Closes the side of a cast-iron bevel gearbox that works outdoors in dust and wet chips. Datum: the point where the two shafts cross; the cover stands upright.

- The case's face is about 170 mm square, with four M8 threads at 144 mm spacing both ways.
- The oil room behind it is 152 mm square, with 5 mm rounded edges along its floor. At its mouth, bosses for the M8 threads fill the corners beyond 93 mm from the centre. A 1.5 mm rubber gasket lies between.
- Oil stands about 27 mm below the datum, and this level must be easy to check.
- Oil must drain from close to the room's floor, 76 mm below the datum.
- A breather with a G1/2 thread belongs well above the oil. Level and drain plugs are G1/4. All three have 10 mm of thread.
- No pressure; the case warms up in use.
- 300 a year.

Three plugs have to screw into this plate, so their thread sets its thickness: 12 mm holds the full 10 mm. With no pressure inside, strength asks for less.

The cover is sand-cast in iron, like the case, and can come from the same foundry. It is a plain 170 mm square with 8 mm corners and 1.5° of draft. Both faces are milled, one for the gasket and one for the seals of the plugs, and then it is drilled and tapped.

The level plug is 20 mm below the datum and its hole's lower edge 26.6 mm, so oil that just runs out of the open hole shows the right level. The drain is at 64 mm: its hole ends at 70.6 mm, just above the room's rounded floor edge. The breather is 52 mm above the datum, about 79 mm over the oil, and 30 mm to one side. Four 9 mm holes take the M8 bolts.

The part in CadQuery (millimetres):

```python
"""Case cover. Its gasket face is on z = 0 and y is up; the shafts cross straight behind the origin, at about z = -85."""

import cadquery as cq

CASE = 172
DRAFT = 1.5
COVER_SIZE = CASE - 2
COVER_T = 12
COVER_PITCH = 144
M8_HOLE = 9
BREATHER, OIL_PLUG = (20.955, 1.814, [(30, 52)]), (13.157, 1.337, [(0, -20), (0, -64)])  # G1/2 filler; G1/4 level and drain: diameter, pitch, places
COVER_HOLES = [(x * COVER_PITCH / 2, y * COVER_PITCH / 2) for x in (-1, 1) for y in (-1, 1)]

cover = (
    cq.Workplane("XY")
    .placeSketch(cq.Sketch().rect(COVER_SIZE, COVER_SIZE).vertices().fillet(8))
    .extrude(COVER_T, taper=DRAFT)
    .faces(">Z")
    .workplane(origin=(0, 0, 0))
    .pushPoints(COVER_HOLES)
    .hole(M8_HOLE)
)
for thread, _, places in (BREATHER, OIL_PLUG):
    cover = cover.pushPoints(places).hole(thread)

result = cover
```
